- Closes one end of a welded pallet that carries up to 1500 kg of sheet.
- Side members: inner faces 2100 apart, 120 high.
- Five upright combs, 4 thick, end against its inner face, 40 to 120 above the pallet's underside.
- Two polyurethane buffers of 80 diameter stop the pallet at this end. Their centres lie 1010 either side of the middle and 60 above the underside. A full pallet of 2 t arrives at up to 0.5 m/s.
- At one end of each pallet a towing block, 50 × 40, hangs from the underside near the left corner and pulls with up to 6.5 kN.
- Nothing may rise to the sheet, 140 above the underside.
- Hot dross falls around it.
- 160 a year.

A closed tube suits this place: it takes buffers from outside, combs from inside and a tow from below. I use 60 × 120 × 6 rectangular tube in S235, sawn square to 2100 so that it fits between the side members. Standing on edge, it matches their height, and its flat face covers the whole buffer.

The pallet's energy is ½ × 2000 × 0.5² = 250 J, shared by two buffers. They press only 40 mm from the side members, so the blow goes almost straight into those and hardly bends the tube.

As a beam it has an easy life. Its share of the sheet is about 1.25 kN, which gives some 6 MPa and a sag of 0.2 mm. The 6 mm wall leaves metal for the welds of the towing block and combs. The piece has no holes, and both ends of the pallet use the same one.

The part in build123d (millimetres):

```python
"""Pallet end. The origin is the tube's middle, 60 above the pallet's underside; x runs along the tube and z is up."""

from build123d import *

CUT = Mode.SUBTRACT
PALLET_L = 4200
PALLET_W = 2220
PALLET_TUBE = (60, 120, 6)
PALLET_INSIDE = (PALLET_W - 2 * PALLET_TUBE[0], PALLET_L - 2 * PALLET_TUBE[0])


def about(size, middle=0):
    return middle - size / 2, middle + size / 2


def slab(plane, a, b, c, r=0, mode=Mode.ADD):
    """A rectangle on the plane, from a[0] to a[1] and b[0] to b[1], extruded from c[0] to c[1]."""
    with BuildSketch(plane.offset(c[0])) as sketch:
        with Locations((sum(a) / 2, sum(b) / 2)):
            RectangleRounded(abs(a[1] - a[0]), abs(b[1] - b[0]), r) if r else Rectangle(abs(a[1] - a[0]), abs(b[1] - b[0]))
    extrude(sketch.sketch, amount=c[1] - c[0], dir=plane.z_dir, mode=mode)


def hollow_section(plane, size, c):
    """Rectangular tube (width, height, wall) with corners of twice the wall."""
    w, h, wall = size
    slab(plane, about(w), about(h), c, 2 * wall)
    slab(plane, about(w - 2 * wall), about(h - 2 * wall), c, wall, CUT)


with BuildPart() as part:
    hollow_section(Plane.YZ, PALLET_TUBE, about(PALLET_INSIDE[0]))

result = part.part
```
